We need the piece that holds the back of a control cabinet down on its steel deck. The back is 1.5 mm steel sheet, 983 mm high, and stands on the deck.

Take the wall's inner face and the first deck thread as datums. The deck has four M6 threads, 23.5 mm in from that face, at 0, 540, 800 and 1,060 mm along it, from left to right as seen from inside the cabinet. They take flanged button-head screws with 13.6 mm heads, 12 mm long; the deck is 9.5 mm thick. The wall is flat from 50 mm before the first thread to 68 mm beyond the last.

Apart from about 20 kg of controls on the back, nothing inside loads the cabinet. Four M6 screws also hold its roof to a steel pedestal that stands inside. People lean on it: allow 500 N at its top edge, across its 370 mm depth. Indoors, painted with the cabinet. 500 a year.

The roof's screws take most of a push at the top. Without them, 500 N there would lift the back with 500 × 983 / 370 = 1,330 N, or 332 N at each screw in the deck. The screws sit 20.5 mm from the upright leg, so each bends the floor leg with 6.8 N·m. Over about 40 mm of a 3 mm leg that is 113 MPa, well inside S235.

A standard 35 × 35 × 3 mm angle therefore does the job, sawn to 1,130 mm and drilled. No folding is needed, and mild steel welds straight to the wall. The 35 mm leg leaves 4.7 mm outside the screw head and 13.7 mm between head and upright for the key.

The four holes are 8 mm for M6. That play lets a welded cabinet find the threads in the deck, and the flanged heads still cover the holes. With 3 mm under the head, 9 mm of screw enters the 9.5 mm deck.

CAD program (build123d, mm):

```python
"""Back angle. x points up from the deck, and y from the wall's inner face into the cabinet.
z runs along the wall from the angle's end; the first deck thread is at z = 30."""

import math
from build123d import *

SHEET = 1.52
CAB_Y = 185
FLOOR_ANGLE, FLOOR_WALL, FLOOR_SCREW_Y, FLOOR_X, FLOOR_SCREW_X = 35, 3, 160, (-290, 840), (-260, 280, 540, 800)


def outline(points, plane=Plane.XZ):
    """The face inside points (u, v) or (u, v, corner)."""
    spots, runs = [Vector(p[0], p[1]) for p in points], []
    for k, point in enumerate(points):
        here, corner = spots[k], point[2] if len(point) > 2 else 0
        back, on = (spots[k - 1] - here).normalized(), (spots[(k + 1) % len(spots)] - here).normalized()
        half = math.radians(back.get_angle(on)) / 2
        reach = corner if corner >= 0 else -corner / math.tan(half)
        crest = here + (back + on).normalized() * -corner * (1 / math.sin(half) - 1) if corner < 0 else None
        runs.append((here + back * reach, crest, here + on * reach))
    edges = []
    for (start, crest, end), (following, _, _) in zip(runs, runs[1:] + runs[:1]):
        if (end - start).length > 1e-6:
            edges.append(Edge.make_line(start, end) if crest is None else Edge.make_three_point_arc(start, crest, end))
        if (following - end).length > 1e-6:
            edges.append(Edge.make_line(end, following))
    return plane * Face(Wire(edges))


class Turned(BasePartObject):
    """An outline (r, z) revolved about z."""

    def __init__(self, points, mode=Mode.ADD):
        super().__init__(Solid.revolve(outline(points), 360, Axis.Z), mode=mode)


class Through(Turned):
    """A hole through one wall, down from z = 0."""

    def __init__(self, d, depth):
        super().__init__([(0, 1), (d / 2, 1), (d / 2, -depth), (0, -depth)], Mode.SUBTRACT)


def floor_angle_holes(hand):
    away = CAB_Y - SHEET - FLOOR_SCREW_Y
    return [Pos(0, 0, x - FLOOR_X[0]) * (Pos(FLOOR_WALL, away) * Rot(0, 90, 0) if hand else Pos(away, FLOOR_WALL) * Rot(-90, 0, 0)) for x in FLOOR_SCREW_X]


hand = 1

a, t = FLOOR_ANGLE, FLOOR_WALL
with BuildPart() as part:
    extrude(outline([(0, 0), (a, 0), (a, t), (t, t), (t, a), (0, a)], Plane.XY), FLOOR_X[1] - FLOOR_X[0], dir=(0, 0, 1))
    with Locations(floor_angle_holes(hand)):
        Through(8, t)

result = part.part
```
